Design the bar that meets a stone or kerb edge before a delivery robot's gear case does. It is held by two M6 screws that run across the robot into flat steel faces in one plane; from the upper front screw, the other lies 208.9 mm aft and 33.9 mm lower. The case begins 6 mm inboard of those faces. Its nose is a 52 mm radius about a point 172.4 mm aft and 50 mm below the upper screw, which is itself 219 mm above the road. Aft of the nose the case's underside falls to 103 mm above the road. A turning tyre leaves 40 mm of room outboard of the faces. Expect 600 N anywhere along the bar, with grit and salt water. The yearly need is 40.

One length of 19 × 1.5 mm S355 tube does this with a single bend, and a round bar slides over an edge where a plate would catch. The long leg slopes down and aft at 40.5 degrees. At the height of the nose's centre, its front surface is 76 mm ahead of the case. The short leg climbs back at 60 degrees to the second screw.

The bend radius is 38 mm, twice the tube's diameter. The lowest point is 99 mm above the road, 4 mm lower than the case. A long leg at 32 degrees would leave it at 119 mm, and an edge between 103 and 119 mm would pass under the bar and strike the case.

Both ends are open and lie above the bend, where trapped salt water would rust the thin wall from within. A 6 mm hole through the lower wall at the lowest point drains it, and is drilled before painting.

With 600 N midway between screws 212 mm apart, the moment is 32 N m. On the tube's 335 mm³ that gives 95 MPa. The drain hole leaves 240 mm³, on which the same moment gives 133 MPa; the steel yields at 355.

A screw would crush the thin wall if it clamped the tube directly. Each end is therefore drilled 12.2 mm right through, in a jig after bending, to take a 12 mm sleeve that carries the clamping force. The sleeve is 24.5 mm long and is welded to the tube, which could otherwise slide 5.5 mm along it.

The model, in FreeCAD:

```python
"""Guard. A skid ahead of each gear case.

x = 0 is the tube's middle plane, y runs aft, and z runs up from the road; the upper front screw lies at y = 223.9, z = 218.6.
"""

import math
import FreeCAD as App
import Part
from FreeCAD import Vector

GUARD_D, GUARD_WALL, GUARD_R, GUARD_SLEEVE, GUARD_DRAIN = 19, 1.5, 38, (12, 24.5), 6
GUARD_START, GUARD_LEGS, GUARD_ANGLES, GUARD_BOLT_AT = Vector(0, 213.23, 227.67), (215.25, 125.76), (-40.5, 60), 14  # the bend hangs 4 lower than the case

X = Vector(1, 0, 0)


def polar(r, angle):
    return Vector(0, r * math.cos(math.radians(angle)), r * math.sin(math.radians(angle)))


GUARD_KNEE = GUARD_START + polar(GUARD_LEGS[0], GUARD_ANGLES[0])
GUARD_END = GUARD_KNEE + polar(GUARD_LEGS[1], GUARD_ANGLES[1])
GUARD_BOLTS = [GUARD_START + polar(GUARD_BOLT_AT, GUARD_ANGLES[0]), GUARD_END - polar(GUARD_BOLT_AT, GUARD_ANGLES[1])]
GUARD_HALF_TURN = math.radians((GUARD_ANGLES[1] - GUARD_ANGLES[0]) / 2)
GUARD_MIDDLE = 90 + sum(GUARD_ANGLES) / 2
GUARD_BEND = GUARD_KNEE + polar(GUARD_R / math.cos(GUARD_HALF_TURN), GUARD_MIDDLE)  # the middle of the bend's arc


def tube_path():
    """The centre line of the bent tube."""
    setback = GUARD_R * math.tan(GUARD_HALF_TURN)
    bend_start = GUARD_KNEE - polar(setback, GUARD_ANGLES[0])
    bend_end = GUARD_KNEE + polar(setback, GUARD_ANGLES[1])
    return Part.Wire([
        Part.LineSegment(GUARD_START, bend_start).toShape(),
        Part.Arc(bend_start, GUARD_BEND - polar(GUARD_R, GUARD_MIDDLE), bend_end).toShape(),
        Part.LineSegment(bend_end, GUARD_END).toShape(),
    ])


def bent_tube(d, wall):
    path = tube_path()
    outer, inner = [
        path.makePipeShell([Part.Wire(Part.Circle(GUARD_START, polar(1, GUARD_ANGLES[0]), r).toShape())], True, False)
        for r in (d / 2, d / 2 - wall)
    ]
    return outer.cut(inner).removeSplitter()


guard = bent_tube(GUARD_D, GUARD_WALL)

guard = guard.cut([Part.makeCylinder(GUARD_SLEEVE[0] / 2 + 0.1, 2 * GUARD_D, p - X * GUARD_D, X) for p in GUARD_BOLTS])

# drains the bend through its lower wall
guard = guard.cut(Part.makeCylinder(GUARD_DRAIN / 2, GUARD_D, GUARD_BEND - Vector(0, 0, GUARD_R + GUARD_D)))

result = guard.removeSplitter()
Part.show(result)
```
